Inside a seabed crawler, each track axle runs in an oil-filled housing, and this cover shuts the housing's inner end. The housing is 60 mm outside with a 47 mm bore, and has four M3 threads, 8 mm deep, on a 54 mm circle. The outer ring of a 25 × 47 × 12 ball bearing lies 7 mm inside the housing's end face. The cover must stop that ring endways without touching the cage or inner ring, which begin inside 41 mm diameter. A sideways shove on the track pushes the ring at it with up to 370 N, and the oil, 0.3 bar over the sea, adds 52 N. An M5 hose nipple feeds the oil in, and an M4 bleed screw must let air out at the top. Build eight a year.

The cover has three jobs: stop the bearing, seal the bore and pass oil. It is turned from 6061 as a 5 mm disc, 60 mm across, with a 7 mm spigot that reaches the bearing's outer ring. The spigot is hollowed to 40 mm, so its rim meets the ring and stays clear of cage and inner ring.

A groove in the spigot takes a 2 mm O-ring and leaves 1.95 mm of wall below it. Four M3 screws share 422 N, about 105 N each, or 21 MPa in the screw. Their heads just fit inside the 60 mm rim. The hose nipple's M5 thread is at the centre. The M4 bleed hole is 17.5 mm above it, as high as the 40 mm hollow allows, so that little air stays behind. The cover is black anodised.

The model, in FreeCAD:

```python
"""Axle cover. Its outer face is on z = 0, and z = 5 lies on the housing's end face; x points up."""

import math
import FreeCAD as App
import Part
from FreeCAD import Vector


def polar(radius, degrees, centre=(0, 0)):
    return centre[0] + radius * math.cos(math.radians(degrees)), centre[1] + radius * math.sin(math.radians(degrees))


def bolt_circle(diameter, count, start=0, centre=(0, 0)):
    return [polar(diameter / 2, start + 360 * k / count, centre) for k in range(count)]


CLEAR = {3: 3.4, 4: 4.5, 5: 5.5, 6: 6.6, 8: 9}
EDGE = 0.5  # lead-in chamfer of turned pieces
PLAY = 0.04  # slip fit, taken off the shaft
B6005 = (25, 47, 12)
RING_DEPTH = 1.55
RING_GROOVE = 2.8
COVER_T, COVER_SPIGOT, COVER_PCD, COVER_RECESS, COVER_BLEED = 5, 7, 54, 40, 17.5
HOUSING_D = 60


def drill(shape, places, diameter, depth):
    """Holes that run down from each place."""
    for x, y, z in places:
        shape = shape.cut(Part.makeCylinder(diameter / 2, depth, Vector(x, y, z - depth)))
    return shape


def on_top(points, z):
    return [(x, y, z) for x, y in points]


def section(points):
    """Half section of a turned piece along z, from points (radius, z)."""
    corners = [Vector(radius, 0, z) for radius, z in points]
    return Part.Face(Part.makePolygon(corners + corners[:1]))


flange = HOUSING_D / 2
spigot = B6005[1] / 2 - PLAY
recess = COVER_RECESS / 2
top = COVER_T + COVER_SPIGOT
groove = B6005[1] / 2 - RING_DEPTH
groove_start = COVER_T + 2
groove_end = groove_start + RING_GROOVE

AXLE_COVER = [
    (0, 0),
    (flange - EDGE, 0),
    (flange, EDGE),
    (flange, COVER_T - EDGE),
    (flange - EDGE, COVER_T),
    (spigot, COVER_T),
    (spigot, groove_start),
    (groove, groove_start),
    (groove, groove_end),
    (spigot, groove_end),
    (spigot, top - EDGE),
    (spigot - EDGE, top),
    (recess + EDGE, top),
    (recess, top - EDGE),
    (recess, COVER_T),
    (0, COVER_T),
]

cover = section(AXLE_COVER).revolve(Vector(0, 0, 0), Vector(0, 0, 1), 360)
cover = drill(cover, on_top(bolt_circle(COVER_PCD, 4), COVER_T), CLEAR[3], COVER_T)
cover = drill(cover, [(0, 0, COVER_T)], 5, COVER_T)  # for the hose nipple
cover = drill(cover, [(COVER_BLEED, 0, COVER_T)], 4, COVER_T)  # for the bleed screw, on top

result = cover
Part.show(result)
```
